Inside a fixed steel column, this piece joins a hoist's nut to the hollow post it raises, and guides the post's lower end. One per machine, 20 a year.

Datum: the face that rests on the nut, height 0. The column's bore is 77, honed and greased. The nut's flange is 66 across; its neck, 39.94 across and 40 long, enters from below round a 24 mm screw. Two M5 shoulder screws on a 54 circle, 45 degrees clockwise of the pin from above, threads 9.5 long, keep the nut from turning but let it sink away. The post's end rests at 60; it has a 60 socket, 30 deep, with three M6 countersunk screws at 74, 120 degrees apart. At 30, opposite one of those, a 20 mm pin with an M8 x 10 thread seats 31 from the axis. It stands out through a 20.2 mm upright slot in the column, which keeps the post from turning.

Loads: 1900 N downward, 1530 N sideways. Travel 300 at 6 mm/s.

It slides on steel under side load, so I make the whole piece of CuSn12 bronze and need no separate bush. It is turned, then drilled and tapped.

The body is 76.85 across, 0.15 under the column's bore, and 60 long. The side load spreads over about 77 × 57 mm, which is 0.35 MPa. The nut's flange bears on the ring between 40 and 66 across, about 0.9 MPa.

A spigot of 59.94 × 28 centres the post, with three M6 threads for its screws. The 40 bore runs right through for the nut's neck and the screw. The pin gets a 20 mm seat down to 31 from the axis, so its body takes the side force and the M8 thread only holds it in. Two M5 threads, 12 deep, take the shoulder screws.

The part in build123d (millimetres):

```python
"""Hoist slider."""

import functools
import math
from build123d import *

POST_D = 73
COLUMN_D = 83
COLUMN_BORE = 77
POST_LOW = 470
HOIST_PIN_Z = 440
BRONZE = "bronze CuSn12"
PITCH = {3: 0.5, 4: 0.7, 5: 0.8, 6: 1, 8: 1.25, 10: 1.5, 12: 1.75, 16: 2}
RUNNING = 0.06
ADD, CUT = Mode.ADD, Mode.SUBTRACT
CENTRE = [(0, 0)]


def level(axis, at):
    """The sketch plane square to an axis: (y, z), (x, z) or (x, y) lie in it."""
    return {"x": Plane.YZ.offset(at), "y": Plane.XZ.offset(-at), "z": Plane.XY.offset(at)}[axis]


def push(sketch, start, end, axis="z", mode=ADD, place=None):
    """Extrudes a sketch along an axis from start to end; place turns and shifts the feature."""
    place = place or Location()
    way = Vector(*(float(axis == a) for a in "xyz"))
    extrude(place * level(axis, start).location * sketch, amount=end - start, dir=(place * Pos(way)).position - place.position, mode=mode)


def rod(d, start, end, at=CENTRE, axis="z", mode=ADD, place=None, bore=0):
    with BuildSketch() as sketch:
        with Locations(*at):
            Circle(d / 2)
            if bore:
                Circle(bore / 2, mode=CUT)
    push(sketch.sketch, start, end, axis, mode, place)


def drill(d, start, end, at=CENTRE, axis="z", place=None):
    rod(d, start, end, at, axis, CUT, place)


def turned(*profile, mode=ADD):
    """Revolves an outline of (diameter, z) about z."""
    with BuildSketch(Plane.XZ) as sketch:
        Polygon(*[(d / 2, z) for d, z in profile], align=None)
    revolve(sketch.sketch, Axis.Z, mode=mode)


def ring_of(circle, n, start=0, about=(0, 0)):
    turns = [math.radians(start + 360 * k / n) for k in range(n)]
    return [(about[0] + circle / 2 * math.cos(a), about[1] + circle / 2 * math.sin(a)) for a in turns]


PIECES = {}
FRONT = (0, -1, 0)
REAR = (0, 1, 0)
LEFT = (-1, 0, 0)
RIGHT = (1, 0, 0)


def listed(name, entry):
    def enter(make):
        make = functools.cache(make)
        make.piece, PIECES[name] = name, entry
        return make
    return enter


def made(name, material, finish, **more):
    return listed(name, {"folder": name.lower().replace(" ", "_"), "material": material, "finish": finish, **more})


def threads(d, start, end, at=CENTRE, male=False, pitch=None, axis="z"):
    point = lambda p, s: list(level(axis, s).from_local_coords(p))
    return [{"male": male, "d": d, "pitch": pitch or PITCH[d], "from": point(p, start), "to": point(p, end)} for p in at]


FACING = {FRONT: Rot(90, 0, 0), REAR: Rot(0, 0, 180) * Rot(90, 0, 0), RIGHT: Rot(0, 0, 90) * Rot(90, 0, 0), LEFT: Rot(0, 0, -90) * Rot(90, 0, 0)}


def radial(angle, r, z):
    """A place on a round wall, z outward."""
    return Rot(0, 0, angle) * Pos(0, -r, z) * FACING[FRONT]


POST_SEAT = 60
SLIDER_LOW = 410
SLIDER_SPIGOT = 28
PIN_ROOT = 31
PIN_D = 20
HOIST_NUT_BOLTS = ring_of(54, 2, 45)
POST_SCREWS = [radial(angle, POST_D / 2, SLIDER_SPIGOT / 2) for angle in (0, 120, 240)]
SLIDER_L = POST_LOW - SLIDER_LOW


@made("Hoist slider", BRONZE, "bronze", threads=threads(8, 20, PIN_ROOT, [(0, HOIST_PIN_Z - SLIDER_LOW)], axis="y"))
def make_hoist_slider():
    """The post's lower bearing. It only stands on the nut's flange, so that the nut can sink away once the post has come to rest"""
    d, spigot, top, pin = COLUMN_BORE - 0.15, POST_SEAT - RUNNING, SLIDER_L + SLIDER_SPIGOT, [(0, HOIST_PIN_Z - SLIDER_LOW)]
    with BuildPart() as p:
        turned((40, 0), (d - 2, 0), (d, 2), (d, SLIDER_L - 1), (d - 2, SLIDER_L), (spigot, SLIDER_L), (spigot, top - 1), (spigot - 2, top), (40, top))
        drill(5, 0, 12, HOIST_NUT_BOLTS)
        drill(8, 0, COLUMN_D, pin, "y")
        drill(PIN_D, PIN_ROOT, COLUMN_D, pin, "y")
        for place in POST_SCREWS:
            drill(6, -20, 0, place=Pos(0, 0, SLIDER_L) * place)
    return p.part


result = make_hoist_slider()
```
